- A load-carrying exoskeleton has a hinged metal rail round a padded belt. This part keeps one rail link off the belt and glides on its cloth as the leg turns.
- The link's inner face is flat and 45 mm high. Its solid web is 15 mm wide; beyond that, the fingers of the neighbouring links move.
- Two round seats in that face, 9 mm across and 5 mm deep, lie on the web's middle line, 11.5 mm above and below its centre.
- An M5 × 14 screw comes through each seat from outside and reaches 6.5 mm past the seat's floor. It mustn't touch the belt.
- It only presses on foam; no pack weight passes through it.
- Sweat and grit.
- 400 a year.

It has to sit in two seats, take two screws and show the cloth a smooth face. I mill it from 6061-T6: bosses and outline first, then the gliding face in soft jaws.

The bosses are 8.5 mm across and 5.2 mm high. They bottom in the 5 mm seats, so the shoe stands on them and its plate clears the link by 0.2 mm. Each is tapped M5 right through, 7.5 mm in all, and the screw ends 1 mm short of the gliding face.

The plate is 10 × 39 mm, which keeps it inside the 15 mm web and away from the moving fingers. It is 2.3 mm thick. Its corners have a 4 mm radius, and a 1.5 mm chamfer runs round the gliding face, so that its outline doesn't dig into the belt. The two tapped holes open in that face too, where square rims would fray the cloth, so each has a 90° countersink there, 6 mm across. That is 0.5 mm deep at the thread's outside and 0.9 mm at its core, and stays clear of the screw's end.

The part in build123d (millimetres):

```python
"""Rail shoe. Lets the rail glide on the padded belt.
y = 0 is the floor of the link's seats, 5 mm inside its inner face; the belt lies toward -y. z runs up from the web's centre."""

import math
from build123d import *

Y = Vector(0, 1, 0)
RAIL_H = 45
RAIL_PITCH = 33
KNUCKLE_BLEND = 11
RAIL_SCREW_Z = 11.5
SHOE_T = 7.5
SHOE_BOSS = 8.5
SHOE_BOSS_H = 5.2


def rounded(corners):
    """A polygon of (x, y) or (x, y, radius) corners."""
    points, ends, arcs = [Vector(c[:2]) for c in corners], [], []
    for k, corner in enumerate(corners):
        at, radius = points[k], corner[2] if len(corner) > 2 else 0
        back, ahead = (points[k - 1] - at).normalized(), (points[(k + 1) % len(points)] - at).normalized()
        half = math.radians(back.get_angle(ahead)) / 2
        ends.append([at + way * (radius / math.tan(half)) for way in (back, ahead)])
        if radius:
            crown = at + (back + ahead).normalized() * (radius / math.sin(half) - radius)
            arcs.append(Edge.make_three_point_arc(ends[k][0], crown, ends[k][1]))
    lines = [Edge.make_line(a[1], b[0]) for a, b in zip(ends, ends[1:] + ends[:1]) if (a[1] - b[0]).length > 1e-6]
    return Face(Wire(arcs + lines))


def oblong(x0, x1, y0, y1, radius=0):
    return rounded([(x0, y0, radius), (x1, y0, radius), (x1, y1, radius), (x0, y1, radius)])


def disc(x, y, radius):
    return Face(Wire.make_circle(radius, Plane((x, y, 0))))


def along_y(sketch, y0, y1, mode=Mode.ADD):
    """Extrudes a sketch drawn in x and z."""
    extrude(Plane.XZ.offset(-y0) * sketch, y1 - y0, dir=Y, mode=mode)


def hole(at, way, d, depth, sink=0, point=False):
    """A hole from a point on a face inward, with a 90 degree countersink of that diameter. It may end in the drill's point."""
    mouth = [(sink / 2, 0), (d / 2, (sink - d) / 2)] if sink else [(d / 2, 0)]
    face = Plane(at, z_dir=way)
    revolve(face * (Plane.XZ * rounded([(0, 0), *mouth, (d / 2, depth), (0, depth + 0.3 * d * point)])), Axis(at, way), mode=Mode.SUBTRACT)


with BuildPart() as shoe:
    along_y(oblong(KNUCKLE_BLEND - RAIL_PITCH / 2 + 0.5, RAIL_PITCH / 2 - KNUCKLE_BLEND - 0.5, -RAIL_H / 2 + 3, RAIL_H / 2 - 3, 4), -SHOE_T, -SHOE_BOSS_H)
    chamfer(shoe.faces().sort_by(Axis.Y)[0].edges(), 1.5)
    for z in (-RAIL_SCREW_Z, RAIL_SCREW_Z):
        along_y(disc(0, z, SHOE_BOSS / 2), -SHOE_BOSS_H, 0)
        hole((0, -SHOE_T, z), Y, 5, SHOE_T, 6)  # countersunk in the gliding face, to spare the cloth

result = shoe.part
```
